This piece joins one arm of a heavy quadcopter to its body. Datum: the centre of its bolt pattern, on the arm's axis, x outward.

It is clamped between two plates 48 apart by four M6 bolts on a 58 square, and located by two 6 mm pins at y = ±29. Outboard it enters a hinge sleeve, bore 46.15, from x = 226 to 274. The sleeve is pinched, and riveted from both sides at x = 248 with 4 mm rivets. Two 7 mm leads and one of 4 pass through the inside, with slack in waves.

The hood's notch is 80 wide and 26 above the axis. Its foam gasket lies round the root from x = 39 to 44 and must not creep outboard.

The rotor lifts 503 N at x = 865. Rain, -10 to +40 °C. We need 400 a year.

A hollow piece that changes from a flat box to a round spigot suits a casting. At 400 a year, sand moulds with one core keep the tooling cheap, and A356 casts well in thin walls.

The box is 76 wide with 3.5 walls and 1.5° of draft from its mid-plane. Solid bosses 13 wide surround bolts and pins, so that the clamping force does not crush the hollow. Top and bottom are milled to 48.

The spigot's moment is largest where the sleeve begins: 503 × 0.639 = 321 N m. There the spigot is 46 outside and 34 inside, with a section modulus of 6,700 mm³, so the stress is 48 MPa. An 8 mm blend leads it into the neck, where a sharp corner would start a crack.

A collar from x = 45.5 stands 3 proud, just outboard of the gasket, and keeps it from creeping out.

The part in CadQuery (millimetres):

```python
"""Arm root."""

import math
import cadquery as cq


def tan(a):
    return math.tan(math.radians(a))


ROOT_R = 185
HINGE_R = 480
CLEAR = {2.5: 2.9, 3: 3.4, 4: 4.5, 5: 5.5, 6: 6.6, 8: 8.4}  # clearance holes
LEAD_IN = 0.4
ROOT_W = 76
ROOT_H = 48
ROOT_WALL = 3.5
ROOT_DRAFT = 1.5
BOLT_PITCH = 58
BOSS_D = 13
ROOT_DOWEL_D = 6
ROOT_BACK, COLLAR_X, COLLAR_T, COLLAR_STEP = -40, 45.5, 10.5, 3
ROOT_ROWS = [(52, 76, 48, 5), (75, 74, 48, 6), (98, 69.5, 48, 9), (121, 63, 47.5, 13), (144, 56, 47, 18), (167, 50.5, 47, 21),
             (190, 47.5, 47, 22.4), (208, 47, 47, 22.5), (226, 47, 47, 22.5)]  # x, width, height, corner radius
ROOT_WALLS = [ROOT_WALL] * 5 + [4.5, 6]  # the wall thickens toward the neck
SPIGOT_D, SPIGOT_L, SPIGOT_BORE, SPIGOT_BLEND_R = 46, 48, 34, 8
SLEEVE_D = 51
FIXED_PIN = -47
RIVET_HOLE = 4.1  # ISO 15983, for a blind rivet of 4


def across(d, x, z=0):
    """A hole along y."""
    return cq.Workplane("XZ", origin=(x, SLEEVE_D, z)).circle(d / 2).extrude(2 * SLEEVE_D)


ROOT_BOLTS = [(x, y) for x in (-BOLT_PITCH / 2, BOLT_PITCH / 2) for y in (-BOLT_PITCH / 2, BOLT_PITCH / 2)]
ROOT_DOWELS = [(0, -BOLT_PITCH / 2), (0, BOLT_PITCH / 2)]


def root_section(x, width, height, radius):
    """A rounded section that leans in from the parting at z = 0."""
    w, h = width / 2, height / 2
    top = w - h * tan(ROOT_DRAFT)
    points = [(w, 0), (top, h), (-top, h), (-w, 0), (-top, -h), (top, -h)]
    outline = cq.Wire.makePolygon([cq.Vector(*p) for p in points], close=True)
    section = cq.Face.makeFromWires(outline)
    section = section.fillet2D(radius, [v for v in section.Vertices() if abs(v.Y) > 1])
    return section.moved(cq.Plane.named("YZ", (x, 0, 0)).location)


def loft_rows(rows):
    """A smooth solid through the sections of the rows."""
    return cq.Workplane(cq.Solid.makeLoft([root_section(*row).outerWire() for row in rows]))


NECK_X = ROOT_ROWS[-1][0]


def root_skin():
    back = cq.Workplane("YZ").add(root_section(ROOT_BACK, *ROOT_ROWS[0][1:])).extrude(COLLAR_X + 2 - ROOT_BACK)
    collar = (
        cq.Workplane("XY", origin=(COLLAR_X + COLLAR_T / 2, 0, 0))
        .rect(COLLAR_T, ROOT_W + 2 * COLLAR_STEP)
        .extrude(ROOT_H / 2 + COLLAR_STEP, taper=ROOT_DRAFT)
        .edges("|X and >Z")
        .fillet(6)
        .mirror("XY", union=True)
    )
    return loft_rows(ROOT_ROWS).union(back).union(collar)


def root_core(prints=1.0):
    """The room in the root: a cable way between the bosses of four bolts and two dowels"""
    rows = [(x, w - 2 * wall, h - 2 * wall, max(r - wall, 3)) for (x, w, h, r), wall in zip(ROOT_ROWS, ROOT_WALLS)]
    rows += [(row[0], SPIGOT_BORE, SPIGOT_BORE, SPIGOT_BORE / 2 - 0.6) for row in ROOT_ROWS[len(ROOT_WALLS):]]
    back = cq.Workplane("YZ").add(root_section(*rows[0])).extrude(-(rows[0][0] - ROOT_BACK + prints))
    front = cq.Workplane("YZ").add(root_section(*rows[-1])).extrude(SPIGOT_L + prints)
    bosses = (
        cq.Workplane("XY", origin=(0, 0, -ROOT_H))
        .pushPoints([(x, y + math.copysign(BOSS_D / 2, y)) for x, y in ROOT_BOLTS + ROOT_DOWELS])
        .slot2D(2 * BOSS_D, BOSS_D, 90)
        .extrude(2 * ROOT_H)
    )
    return loft_rows(rows).union(back).union(front).cut(bosses)


spigot = cq.Workplane("YZ").add(root_section(*ROOT_ROWS[-1])).extrude(SPIGOT_L)
blend = (
    cq.Workplane("XY")
    .pushPoints([(NECK_X + SPIGOT_L, SPIGOT_D / 2 + SPIGOT_BLEND_R)])
    .slot2D(2 * SPIGOT_L + 2 * SPIGOT_BLEND_R, 2 * SPIGOT_BLEND_R)
    .revolve(360, (0, 0, 0), (1, 0, 0))
)
root = root_skin().union(spigot).cut(blend)
root = root.faces(">X").edges().chamfer(LEAD_IN)
root = root.cut(root_core())
for places, d in ((ROOT_BOLTS, CLEAR[6]), (ROOT_DOWELS, ROOT_DOWEL_D)):
    root = root.cut(
        cq.Workplane("XY", origin=(0, 0, -ROOT_H)).pushPoints(places).circle(d / 2).extrude(2 * ROOT_H)
    )
root = root.cut(across(RIVET_HOLE, HINGE_R - ROOT_R + FIXED_PIN))

result = root
```
